- Needed: 150 a year of the left side of a welded electronics cabinet, with a recess at the rear for plugs and cord.
- Datum: front left corner at the floor; x right, y back, mm.
- Outer faces: x = 0 back to y = 435, then across to x = 88, then back to the rear sheet. Base underside z = 15, roof underside z = 811.
- Front and rear sheets offer flat returns at x = 2 (y = 4 to 20) and x = 90 (y = 800 to 816).
- Air outlet: slotted field 295 x 196, centre y = 230, z = 200; M4 screws 324 x 224.
- Socket plate on the rear-facing step: its sockets need 41 x 285 clear, centre x = 45, z = 625; M4 screws 44 x 326.
- On the recess face (y, z): fan (630, 670), bore 152, M5 on a 138.5 square; M16 gland (715, 330); 12 mm breaker neck with flat (630, 430); M4 points for mains parts (575, 314/376), (686/724, 405), (480/760, 320/440).
- A hand leans with 100 N.

The side, the step and the recess face could be three sheets, but that means two more upright seams to weld and grind. I fold them from one 2 mm DC01 sheet with two opposite bends. Laser and press brake suit 150 a year, and powder coat stands wiping.

The ends stop at y = 4 and y = 816, where the neighbours' returns become flat. That leaves a 16 mm lap at each end for spot welds.

The vent window is 304 x 204 mm, at least 4 mm clear of the slotted field all round. The socket window, 54 x 306 mm, leaves strips of 18 and 16 mm beside it, which keep the step stiff. Vent and socket plate screw into clinch nuts in 5.4 mm holes, since the sheet is too thin for a good M4 thread.

The fan bore matches the fan at 152 mm. Mains parts sit on pressed studs in eight 4 mm holes. The breaker hole, 12.3 mm with a flat at 11.3, keeps the breaker from turning.

The model, in CadQuery:

```python
"""Left wall."""

import math

import cadquery as cq

T, R = 2, 2  # thickness and inner bend radius
BEND = R + T
CLEAR_M5 = 5.5
CLINCH_HOLE = 5.4
STUD_HOLE = 4
DEPTH = 820
HEIGHT = 813
FLOOR_GAP = 15
STEP_X, STEP_Y = 88, 435
VENT_WINDOW = (304, 204)
VENT_SCREWS = (324, 224)
FAN_BORE = 152
FAN_SCREWS = 138.5
PLATE_WINDOW = (54, 306)
PLATE_SCREWS = (44, 326)
COVER = (260, 170, 80)
COVER_LIP = 18
GLAND_AT, BREAKER_AT, FILTER_AT, BLOCK_AT = (95, -50), (10, 50), (-45, -35), (85, 25)
FILTER_STUDS = 62
BLOCK_STUDS = 38
GLAND_HOLE = 16.3
BREAKER_HOLE = 12.3
BREAKER_FLAT = 11.3
REAR = (0, 1, 0)
LEFT = (-1, 0, 0)
RIGHT = (1, 0, 0)
ABOVE = (0, 0, 1)


def seat(x, y, z, facing):
    """A place on an upright face: its z points out of the face, its y up."""
    return cq.Plane((x, y, z), xDir=cq.Vector(*ABOVE).cross(cq.Vector(*facing)), normal=facing)


VENT_SEAT = seat(0, 230, 200, LEFT)
FAN_SEAT = seat(STEP_X, 630, 670, LEFT)
PLATE_SEAT = seat(45, STEP_Y, 625, REAR)
MAINS = seat(STEP_X + T, 620, 380, RIGHT)
COVER_STUDS = (COVER[0] + COVER_LIP + 2, COVER[1] - 50)
MAINS_STUDS = ([(FILTER_AT[0], FILTER_AT[1] + s * FILTER_STUDS / 2) for s in (-1, 1)]
               + [(BLOCK_AT[0] + s * BLOCK_STUDS / 2, BLOCK_AT[1]) for s in (-1, 1)])


def single_d(plane, at, diameter, flat):
    """A cutter for a round hole with a flat at its top."""
    radius = diameter / 2
    y = flat - radius
    x = math.sqrt(radius**2 - y**2)
    return (
        cq.Workplane(plane)
        .center(*at)
        .moveTo(-x, y)
        .threePointArc((0, -radius), (x, y))
        .close()
        .extrude(-T)
    )


# An upright sheet from the base's underside to the top.
part = (
    cq.Workplane("XY", origin=(0, 0, FLOOR_GAP))
    .moveTo(0, BEND)
    .lineTo(0, STEP_Y - BEND)
    .tangentArcPoint((BEND, BEND))
    .lineTo(STEP_X - R, STEP_Y)
    .tangentArcPoint((R, R))
    .lineTo(STEP_X, DEPTH - BEND)
    .lineTo(STEP_X + T, DEPTH - BEND)
    .lineTo(STEP_X + T, STEP_Y - T + BEND)
    .tangentArcPoint((-BEND, -BEND))
    .lineTo(T + R, STEP_Y - T)
    .tangentArcPoint((-R, -R))
    .lineTo(T, BEND)
    .close()
    .extrude(HEIGHT - T - FLOOR_GAP)
)

for place, window, screws in ((VENT_SEAT, VENT_WINDOW, VENT_SCREWS), (PLATE_SEAT, PLATE_WINDOW, PLATE_SCREWS)):
    opening = cq.Sketch().rect(*window).vertices().fillet(4)
    part = part.cut(cq.Workplane(place).placeSketch(opening).extrude(-T))
    part = part.cut(cq.Workplane(place).rarray(*screws, 2, 2).circle(CLINCH_HOLE / 2).extrude(-T))

part = (
    part
    .cut(cq.Workplane(FAN_SEAT).circle(FAN_BORE / 2).extrude(-T))
    .cut(cq.Workplane(FAN_SEAT).rarray(FAN_SCREWS, FAN_SCREWS, 2, 2).circle(CLEAR_M5 / 2).extrude(-T))
    .cut(cq.Workplane(MAINS).pushPoints(MAINS_STUDS).circle(STUD_HOLE / 2).extrude(-T))
    .cut(cq.Workplane(MAINS).rarray(*COVER_STUDS, 2, 2).circle(STUD_HOLE / 2).extrude(-T))
    .cut(cq.Workplane(MAINS).pushPoints([GLAND_AT]).circle(GLAND_HOLE / 2).extrude(-T))
    .cut(single_d(MAINS, BREAKER_AT, BREAKER_HOLE, BREAKER_FLAT))
)

result = part
```
